This skin closes the underside of a sprayer aircraft's left wing; from the leading edge at the root, the chord is 973 mm and the depth below the parting plane 55 mm, while 1,450 mm outboard the leading edge lies 1,247 mm aft, the chord is 254 mm and the depth 12 mm, and a tip cap starts at 1,525 mm. Ribs stand 0, 150, 300, 555, 810, 1,080 and 1,340 mm out, rigid foam is poured behind the skin as far as the last rib, and a 1,248 mm elevon hinges on a line swept 23 degrees that starts 322 mm out and 893 mm aft, with a 3 mm horn swinging below it 650 mm along. A servo of 56 × 20 × 44 mm, its output 90 mm ahead of the hinge line and its flange 636 mm along, must come out downward, an M6 lock screw sits 155 mm out and 613 mm aft, air pressure reaches 1.7 kPa in sun and rain, and ten are needed a year.

The shape is shallow and has no undercut, so one ASA sheet can be formed over a mould and routed to its outline. ASA stands sun and rain. Ten a year justify a simple mould, but no press tool.

The wall is 1.05 mm, which makes the skin weigh about 0.9 kg. So thin a sheet wouldn't keep its shape between ribs up to 270 mm apart under 1.7 kPa; the foam behind it does that. Beyond the last rib there is none, but no circle wider than 100 mm fits there between the rib, the leading edge and the elevon's spar, and a flat one of that size, held at its rim, bends only 0.8 mm. Where the trailing edge isn't cut away for the elevon, a flat 5 mm flange gives the upper skin a land to bond to.

The skin stops 9 mm ahead of the hinge line, and a 10 mm wide notch lets the horn swing. An opening of 70 × 49 mm on the outboard side of the servo's flange passes the servo. A 14 mm hole admits the lock screw, whose head is 10 mm across.

The model, in build123d:

```python
"""Left lower wing skin, belly up: x runs aft, with the root's leading edge at x = 585, y outboard from the root, and z down from the parting plane."""

import functools
import math
from bisect import bisect
from itertools import accumulate
from build123d import *
from build123d.topology import SkipClean

X = Vector(1, 0, 0)
Z = Vector(0, 0, 1)
SIDES = (1, -1)  # right, left
UPPER, LOWER = 1, -1
PARTING = 525  # height at which the body's upper and lower skins meet
ROOT_Y = 560
BODY_WALL, WING_WALL, FIN_WALL = 2.6, {UPPER: 1.45, LOWER: 1.05}, 1.45
FLANGE = 5  # bonding flange along each trailing edge
SEAM = 0.5
WING_BOND = 0.16  # glue line between a wing's two skins
HALF_BODY = (
    (0, 250, 2296, 256, 800, 4.2, 0.9, 194, 1170, 1.15, -0.1),
    (70, 265, 2293, 250, 800, 4.2, 0.9, 193, 1170, 1.2, -0.05),
    (130, 305, 2282, 234, 805, 4.1, 0.9, 190, 1160, 1.25, 0.1),
    (180, 370, 2240, 211, 815, 3.8, 0.75, 182, 1140, 1.35, 0.4),
    (220, 428, 2040, 184, 830, 3.1, 0.5, 165, 1105, 1.45, 0.5),
    (255, 455, 1790, 158, 845, 2.6, 0.3, 141, 1055, 1.6, 0.4),
    (305, 476, 1650, 129, 860, 2.2, 0.2, 104, 990, 1.8, 0.35),
    (370, 500, 1585, 106, 880, 2, 0.3, 76, 920, 1.9, 0.4),
    (460, 538, 1560, 91, 900, 2, 0.4, 62, 905, 2, 0.45),
    (560, 585, 1558, 82, 920, 2, 0.45, 55, 920, 2, 0.45),
    (640, 625, 1558, 78, 945, 2, 0.45, 52, 945, 2, 0.45),
)
BODY = tuple((-r[0], *r[1:]) for r in HALF_BODY[:0:-1]) + HALF_BODY
WING = tuple((s, nose, tail, up, crest, 2, hollow, down, crest, 2, hollow) for s, nose, tail, crest, up, down, hollow in (
    (-240, 471, 1558, 860, 94, 64, 0.45),
    (0, 585, 1558, 920, 82, 55, 0.45),
    (140, 660, 1564, 972, 77, 52, 0.45),
    (280, 742, 1590, 1035, 71, 48, 0.45),
    (410, 823, 1644, 1100, 66, 44, 0.4),
    (745, 1078, 1786, 1310, 52, 35, 0.35),
    (1110, 1440, 1941, 1605, 34, 24, 0.3),
    (1450, 1832, 2086, 1920, 15, 12, 0.2),
    (1560, 1970, 2132, 2025, 9, 7.5, 0.2),
    (1630, 2085, 2162, 2112, 3.5, 3.5, 0.2),
))
FIN = tuple((s, nose, tail, half, crest, full, 0.3, half, crest, full, 0.3) for s, nose, tail, crest, half, full in (
    (-50, 1440, 2233, 1960, 22, 1.2),
    (85, 1470, 2290, 2000, 20.5, 1.2),
    (128, 1580, 2308, 2015, 20, 1.25),
    (150, 1745, 2318, 2025, 19.5, 1.4),
    (172, 1840, 2327, 2035, 19, 1.7),
    (205, 1887, 2341, 2052, 18.5, 2),
    (300, 1977, 2381, 2118, 17, 2),
    (500, 2166, 2466, 2268, 13, 2),
    (720, 2373, 2560, 2434, 8.5, 2),
))
LOFTS = {BODY: (-90, 42, 2), WING: (-240, 34, 4), FIN: (-50, 40, 4)}  # first station, sections, chord steps to a face
DIHEDRAL, FIN_CANT, FIN_Y = 6.1, 38.5, 178
WING_SKIN_END = 1525
FIN_SKIN_END = 672
PLY = 4
JOINER_X = 1198
JOINER_Z = 552
WING_RIB_Y = (ROOT_Y, 710, 860, 1115, 1370, 1640, 1900)
LOCK_T = 10
LOCK_Y = WING_RIB_Y[1] + PLY + LOCK_T / 2
HINGE_SWEEP = 23
SURFACE_CHORD = 124
ELEVON_X, ELEVON_S, RUDDER_X, RUDDER_S = 1478, 322, 2204, 186  # inner end of each hinge line: x, station
ELEVON = ((0, 21.5), (312, 21.5), (624, 19.5), (936, 17), (1248, 13))
RUDDER = ((0, 12), (290, 11.5), (536, 10))
ELEVON_HORN, RUDDER_HORN = 650, 110  # along the hinge
COVE = 9
END_GAP = 5
HORN_T = 3
LINK = 90
ARM_FACE = 16.5


def spot_on(place, *local):
    return (place * Pos(*local)).position


def way_of(place, *local):
    return spot_on(place, *local) - place.position


def swept(angle):
    return Vector(math.sin(math.radians(angle)), math.cos(math.radians(angle)), 0)


BODY_AT = Plane((0, 0, PARTING), X, Z)
WING_AT = Plane((0, ROOT_Y, PARTING), X, Z.rotate(Axis.X, DIHEDRAL))
FIN_AT = Plane((0, FIN_Y, PARTING), X, Z.rotate(Axis.X, 90 - FIN_CANT))
MOUNTED = {BODY: BODY_AT, WING: WING_AT, FIN: FIN_AT}


def hinge_plane(on, x, station, length, rise):
    """Z runs outward along a hinge line, X to the trailing edge, and Y to the wing's underside or the fin's outer face."""
    out = swept(HINGE_SWEEP)
    start = Vector(x, station, rise[0])
    axis = (out * length + Z * (rise[1] - rise[0])).normalized()
    aft = Vector(out.Y, -out.X, 0) * SURFACE_CHORD - Z * sum(rise) / 2
    return Plane(spot_on(on.location, start), way_of(on.location, aft - axis * aft.dot(axis)), way_of(on.location, axis))


ELEVON_AT = hinge_plane(WING_AT, ELEVON_X, ELEVON_S, ELEVON[-1][0], (4.2, 1.8))
RUDDER_AT = hinge_plane(FIN_AT, RUDDER_X, RUDDER_S, RUDDER[-1][0], (0, 0))


@functools.cache
def slopes(rows):
    rates = [[(v - u) / (b[0] - a[0]) for u, v in zip(a, b)] for a, b in zip(rows, rows[1:])]
    return [rates[0], *([2 * p * q / (p + q) if p * q > 0 else 0 for p, q in zip(a, b)] for a, b in zip(rates, rates[1:])), rates[-1]]


def blend(rows, s):
    """The row at s, on curves that pass through the given rows and never overshoot them."""
    k = min(max(bisect(rows, (s,)) - 1, 0), len(rows) - 2)
    h = rows[k + 1][0] - rows[k][0]
    t = (s - rows[k][0]) / h
    wa, wp, wb, wq = (1 + 2 * t) * (1 - t) ** 2, t * (1 - t) ** 2 * h, t * t * (3 - 2 * t), t * t * (t - 1) * h
    return [wa * a + wp * p + wb * b + wq * q for a, b, p, q in zip(rows[k], rows[k + 1], *slopes(rows)[k:k + 2])][1:]


def height(rows, face, x, s):
    """The inner face of a skin above its parting; 0 outside its outline."""
    row = blend(rows, s)
    (nose, tail), (high, crest, full, hollow) = row[:2], row[2:6] if face == UPPER else row[6:]
    if not nose < x < tail:
        return 0.0
    if x > crest:
        t = (x - crest) / (tail - crest)
        return high * (1 - (1 + hollow) * t * t + hollow * t ** 3)
    draft, power = 0.002, 1 / min(full, 2)
    t = (crest - x) / (crest - nose)
    return high * ((1 - t ** max(full, 2) + draft) ** power - draft ** power) / ((1 + draft) ** power - draft ** power)


def level(rows, face, x, s, offset):
    """The height of the face that lies offset outside the inner one."""
    h, step = height(rows, face, x, s), 0.01
    return h + offset * math.hypot(1, (height(rows, face, x + step, s) - h) / step, (height(rows, face, x, s + step) - h) / step)


def inner(rows, face, u, s):
    nose, tail = blend(rows, s)[:2]
    x = nose + (tail - nose) * u
    return Vector(x, s, height(rows, face, x, s))


def outer(rows, face, u, s, wall):
    """The point of station s that lies one wall outside the inner face, at the share u of the chord."""
    source = s
    for _ in range(3):
        p = inner(rows, face, u, source)
        q = p + (inner(rows, face, u + 1e-7, source) - p).cross(inner(rows, face, u, source + 1e-3) - p).normalized() * wall
        source += s - q.Y
    return Vector(q.X, s, q.Z)


def crossing(f, low, high, steps=16):
    """Where f turns positive, from low toward high."""
    for _ in range(steps):
        mid = (low + high) / 2
        low, high = (mid, high) if f(mid) < 0 else (low, mid)
    return high


def steps(start, end, count):
    return [start + (end - start) * k / count for k in range(count + 1)]


SHARES = [0.02 * t + 0.98 * (1 - math.cos(t * math.pi / 2)) ** 1.25 for t in steps(0, 1, 24)]  # of the chord, close at the nose


def stations(rows, start, end, count):
    """Stations at even steps along the outline."""
    fine = steps(start, end, 600)
    ends = [blend(rows, s) for s in fine]
    run = [0, *accumulate(math.hypot(fine[1] - fine[0], 0.4 * (b[0] - a[0]), 0.3 * (b[1] - a[1])) for a, b in zip(ends, ends[1:]))]
    table = tuple(zip(run, fine))
    return [blend(table, r)[0] for r in steps(0, run[-1], count)]


def curve(points, span):
    """A smooth curve through the points, as tangent pieces of so many steps."""
    ways = [(points[1] * 4 - points[0] * 3 - points[2]) / 2, *((b - a) / 2 for a, b in zip(points, points[2:])), (points[-1] * 3 - points[-2] * 4 + points[-3]) / 2]
    return [Edge.make_spline(points[k:k + span + 1], [ways[k], ways[k + span]], parameters=list(range(span + 1)), scale=False) for k in range(0, len(points) - 1, span)]


def lines(*points):
    return [Edge.make_line(a, b) for a, b in zip(points, points[1:])]


def skin_section(rows, face, s, wall, span):
    """A skin at one station: its inner face, a land at the nose, its outer face and the flange at the tail."""
    first = crossing(lambda u: outer(rows, face, u, s, wall).Z - wall, 1e-6, 0.03, 12)
    last = crossing(lambda u: outer(rows, face, u, s, wall).Z - wall, 1 - 1e-6, 0.97, 12)
    ins = [inner(rows, face, u, s) for u in SHARES]
    outs = [outer(rows, face, first + (last - first) * u, s, wall) for u in SHARES]
    outs[0], outs[-1] = Vector(min(outs[0].X, ins[0].X - 0.6), s, wall), Vector(outs[-1].X, s, wall)
    edge = outs[-1].X + FLANGE * math.hypot(1, (blend(rows, s + 8)[1] - blend(rows, s - 8)[1]) / 16)
    foot = WING_BOND / 2 if rows == WING else 0
    ins[0], ins[-1] = ins[0] + Z * foot, ins[-1] + Z * foot
    return Wire([*lines((edge, s, foot), ins[-1]), *curve(ins[::-1], span), *lines(ins[0], (outs[0].X, s, foot), outs[0]),
                 *curve(outs, span), *lines(outs[-1], (edge, s, wall), (edge, s, foot))])


@functools.cache
def shell(rows, face, wall):
    """An untrimmed skin, with its parting on z = 0 and its hollow side down."""
    start, count, span = LOFTS[rows]
    return Solid.make_loft([skin_section(rows, face, s, wall, span) for s in stations(rows, start, rows[-1][0], count)])


def patch(x0, x1, y0, y1, radius=0.0, mode=Mode.ADD):
    """A rectangle between these limits, in the sketch at hand."""
    with Locations(((x0 + x1) / 2, (y0 + y1) / 2)):
        size = abs(x1 - x0), abs(y1 - y0)
        RectangleRounded(*size, radius, mode=mode) if radius else Rectangle(*size, mode=mode)


def handed(part, hand):
    """The part, or for hand -1 its mirror image."""
    if hand > 0:
        return part
    with BuildPart() as twin:
        add(part.mirror(Plane.XZ), clean=False)
    return twin.part


def trimmed(formed, openings):
    with SkipClean(), BuildPart() as skin:
        add(formed, clean=False)
        extrude(openings.sketch.moved(Pos(0, 0, -10)), 300, dir=Z, mode=Mode.SUBTRACT, clean=False)
    return skin.part


HORN_W = {WING: ELEVON_HORN, FIN: RUDDER_HORN}
SERVO_RIB_W = {rows: w + HORN_T - ARM_FACE for rows, w in HORN_W.items()}  # face on which the servo's lugs lie
HINGED = {WING: ELEVON_AT, FIN: RUDDER_AT}


def hinge_plan(rows):
    """A hinge line seen square to its skins: x runs aft, y along the hinge."""
    local = MOUNTED[rows].location.inverse() * HINGED[rows].location
    return Location((local.position.X, local.position.Y), -HINGE_SWEEP)


def servo_opening(rows):
    """The opening through which a servo is changed, and the notch that the horn swings into, in the sketch at hand."""
    with Locations(hinge_plan(rows)):
        patch(-LINK - 29, -LINK + 41, SERVO_RIB_W[rows] + 3, SERVO_RIB_W[rows] + 52, 5)
        patch(-COVE - 12, 0, HORN_W[rows] - 3.5, HORN_W[rows] + HORN_T + 3.5, 3.5)


@functools.cache
def wing_skin(face):
    lean = face * math.tan(math.radians(DIHEDRAL))
    nose, tail = blend(WING, 0)[:2]
    root = [(x, SEAM + lean * height(WING, face, x, 0) + max(lean, 0) * (WING_WALL[face] + 1)) for x in (nose + (tail - nose) * u for u in SHARES[2::2])]
    with BuildSketch() as openings:
        with BuildLine():
            Spline(*root)
            Polyline(root[-1], (tail + 30, root[-1][1]), (tail + 30, -300), (400, -300), (400, root[0][1]), root[0])
        make_face()
        patch(1800, 2300, WING_SKIN_END, 1700)
        with Locations(hinge_plan(WING)):
            patch(-COVE, 200, -END_GAP, ELEVON[-1][0] + END_GAP, 3.5)
        if face == LOWER:
            servo_opening(WING)
            with Locations(tuple(WING_AT.to_local_coords(Vector(JOINER_X, LOCK_Y, JOINER_Z - 60)))[:2]):
                Circle(7)
    return trimmed(shell(WING, face, WING_WALL[face]), openings)


def make_wing_skin(side, face):
    return handed(wing_skin(face), side * face)


def fin_root(face, x):
    """The station at which a fin's skin comes within a glue line of the body."""
    def clear(s):
        spots = [spot_on(FIN_AT.location, x, s, face * h) for h in (height(FIN, face, x, s), height(FIN, face, x, s) + FIN_WALL + 0.1)]
        return min(p.Z - PARTING - level(BODY, UPPER, p.X, p.Y, BODY_WALL + 0.6) for p in spots)
    return crossing(clear, -20, 170, 12)


@functools.cache
def fin_skin(face):
    root = [(x, fin_root(face, x)) for x in steps(1440, 2290, 34)]
    with BuildSketch() as openings:
        with BuildLine():
            Spline(*root)
            Polyline(root[-1], (2340, root[-1][1]), (2340, -60), (1400, -60), (1400, root[0][1]), root[0])
        make_face()
        patch(2200, 2600, FIN_SKIN_END, 760)
        with Locations(hinge_plan(FIN)):
            patch(-COVE, 200, -END_GAP, 700, 3.5)
        if face == UPPER:
            servo_opening(FIN)
    return trimmed(shell(FIN, face, FIN_WALL), openings)


def make_fin_skin(side, face):
    return handed(fin_skin(face), side * face)


wing_skins, fin_skins = ({(side, face): make(side, face) for side in SIDES for face in (UPPER, LOWER)} for make in (make_wing_skin, make_fin_skin))

result = wing_skins[-1, LOWER]
```
